Neighbouring resistor plates, stacked on a rod, need a part that holds them apart and carries the current from one to the next.

- Distance between plate faces: 18.8 mm. An insulator of the same length does the spacing on a second rod, so the faces must be parallel.
- It slips over an insulating sleeve of 17 mm outside diameter. The plates' own holes are 18 mm.
- Flat metal round the hole reaches 19 mm from the axis.
- Clamping force: 5.7 kN as set, kept up by springs, which still give 4.7 kN after the stack has bedded down by 0.6 mm.
- Current: 37 A rms, 150 A peak.
- Temperature up to 600 °C, in air, with daily heating and cooling.

The yearly requirement is 19,000.

Contact pressure matters more here than conductivity, because the current is small for the size and the joint must stay sound when hot. I choose 304 stainless tube, which resists scaling at 600 °C where copper would soften and oxidise.

The ring is 24 mm outside, 18 mm inside and 18.8 mm long. Its end face is π/4 x (24² - 18²) = 198 mm². Under 5.7 kN that gives 29 MPa of contact pressure, and 24 MPa under the 4.7 kN that lasts after bedding. The current density is only 150/198 = 0.76 A/mm² at the peak. A wider ring would spread the same force more thinly.

The bore matches the plates' holes and leaves 1 mm of play on the sleeve. The outside stays well within the flat metal.

Pieces are parted from tube on a lathe, with both faces turned so that they are flat and parallel. The shape has no other features.

The part in FreeCAD (millimetres):

```python
"""Contact spacer."""

import FreeCAD as App
import Part
from FreeCAD import Vector

GRID_PITCH = 19.5
GRID_T = 0.7
GRID_HOLE = 18
SPACER_BORE, SPACER_L = GRID_HOLE, GRID_PITCH - GRID_T
CONTACT_DIA = 24
outside = CONTACT_DIA
bore = SPACER_BORE
length = SPACER_L

body = Part.makeCylinder(outside / 2, length)
hole = Part.makeCylinder(bore / 2, length + 2, Vector(0, 0, -1))

result = body.cut(hole)
Part.show(result)
```
